Four guide blocks run inside a beam, behind a fixed front cover. This part joins them to the head outside. Datum: the beam's front face at mid-height, x along the beam, y back, z up.

- Blocks: faces at y 10, centres x ±22, z ±30, M3 threads 20 apart in x and 25 in z.
- Belt clamp: top at y 2, reaching up to z 13.2, M3 threads at x ±11, z 5.5.
- Cover: a shell 2 thick, open at the back, that spans z ±38 at the face and stands out to y -10. Inside it is free to y -8 over z ±28. The beam's opening ends at z ±47.
- Head: flat back at y -22, M5 screws at x ±46, z ±35.
- Stroke 300, then 3 more each way to buffers whose faces are 420 apart. They are 15 across, at y 6.5, z 21.
- Carries 13 kg acting at most 91 in front of the face; the belt pulls up to 120 N.
- All block screws must be reachable from the front. 300 a year.

The only way out is through the slots above and below the cover, so the section is a web on the blocks with two arms that reach round the cover. That shape is constant along x, which suits an extrusion in 6063-T6, sawn to 420 - 306 = 114 mm.

The arms are 5.5 mm thick and pass 1 mm from the cover and 2.5 mm from the beam. They end in flanges 11 mm thick for the M5 threads. Full-length arms would hide the outer block screws, so they are milled away over the middle 72 mm. Four stubs 21 mm long remain. Each carries 32 N over 25.5 mm, or 32 × 25.5 / 106 = 8 MPa; the overhang adds about 4.

Block and head faces are drawn 0.5 mm proud and milled, as they set how square the head hangs. The web is recessed between z ±14 for the belt clamp, and the thick rib above it meets the buffers.

CAD program (build123d, mm):

```python
"""X carriage."""

import itertools
from build123d import *

RIGHT = (1, 0, 0)
BACK = (0, 1, 0)
CUT = Mode.SUBTRACT
CLEAR = {3: 3.4, 4: 4.5, 5: 5.5, 6: 6.6}  # ISO 273, medium
SEAT_STOCK = 0.5


def pm(half, about=0):
    return about - half, about + half


def grid(*axes):
    """Every combination of the given coordinates."""
    return list(itertools.product(*(a if isinstance(a, tuple) else (a,) for a in axes)))


BLOCK_H = 16
BLOCK_SCREWS = (20, 25)
CLAMP_TOP = 30
CLAMP_X = pm(11)
CLAMP_Y = 5.5
BEAM_H = 102
BEAM_SEAT = 26
BEAM_LANE = 32
RAIL_Z = pm(30)
CARRIAGE_L, CARRIAGE_GAP, CARRIAGE_FACE, X_BLOCK_AT = 114, 72, -22, pm(22)
HEAD_SCREW_X = pm(46)
HEAD_SCREW_Z = pm(35)


def seats(points, way, place=Location()):
    """A place at each point whose -z looks along way: where a drill enters or a screw's head bears."""
    return [place * Location(Plane(p, z_dir=-Vector(way))) for p in points]


def block(x, y, z, mode=Mode.ADD):
    """A box between the limits x, y and z."""
    with Locations((min(x), min(y), min(z))):
        Box(abs(x[1] - x[0]), abs(y[1] - y[0]), abs(z[1] - z[0]), align=Align.MIN, mode=mode)


def boss(points, way, d, length, mode=Mode.ADD):
    with Locations(*seats(points, way)):
        Cylinder(d / 2, length, align=(Align.CENTER, Align.CENTER, Align.MAX), mode=mode)


def drill(points, way, d, depth):
    boss(points, way, d, depth, CUT)


def outline(points, mode=Mode.ADD):
    area = sum(a[0] * b[1] - a[1] * b[0] for a, b in zip(points, [*points[1:], points[0]]))
    Polygon(*(points if area > 0 else points[::-1]), align=None, mode=mode)


def above_and_below(half):
    return [*half, *((x, -y) for x, y in half[::-1])]


def along_x(section, length):
    extrude(Plane.YZ.offset(-length / 2) * section, length, dir=RIGHT)


def block_screws(at, z):
    """The four screws of each guide block on a rail along x."""
    return [p for x in at for p in grid(pm(BLOCK_SCREWS[0] / 2, x), pm(BLOCK_SCREWS[1] / 2), z)]


CARRIAGE_BACK, CARRIAGE_WEB, CARRIAGE_RIB = BEAM_SEAT - BLOCK_H, 3.5, -2.5


def carriage_section():
    """Two arms reach round the beam's cover to the head."""
    groove, back, face = BEAM_LANE - CLAMP_TOP, CARRIAGE_BACK + SEAT_STOCK, CARRIAGE_FACE - SEAT_STOCK
    with BuildSketch() as section:
        outline(above_and_below([(groove, 14), (back, 14), (back, 46), (CARRIAGE_WEB, 46), (CARRIAGE_WEB, 44.5), (face, 44.5), (face, 29),
                                 (-11, 29), (-11, 39), (CARRIAGE_WEB, 39), (CARRIAGE_WEB, 24), (CARRIAGE_RIB, 24)]))
    return section.sketch


CARRIAGE_SCREWS = [(x, CARRIAGE_WEB if abs(z + rail) > 24 else CARRIAGE_RIB, z + rail) for rail in RAIL_Z for x, z, _ in block_screws(X_BLOCK_AT, 0)]
CARRIAGE_CLAMP_SCREWS = grid(CLAMP_X, CARRIAGE_RIB, CLAMP_Y)

with BuildPart() as carriage:
    along_x(carriage_section(), CARRIAGE_L)
    for y in ((CARRIAGE_BACK, CARRIAGE_BACK + SEAT_STOCK), (CARRIAGE_FACE - SEAT_STOCK, CARRIAGE_FACE)):
        block(pm(CARRIAGE_L / 2), y, pm(BEAM_H / 2), CUT)
    for z in ((28, 47), (-47, -28)):
        block(pm(CARRIAGE_GAP / 2), (CARRIAGE_FACE, CARRIAGE_WEB), z, CUT)
    drill(CARRIAGE_SCREWS + CARRIAGE_CLAMP_SCREWS, BACK, CLEAR[3], CARRIAGE_BACK - CARRIAGE_RIB)
    drill(grid(HEAD_SCREW_X, CARRIAGE_FACE, HEAD_SCREW_Z), BACK, 5, 11)

result = carriage.part
```
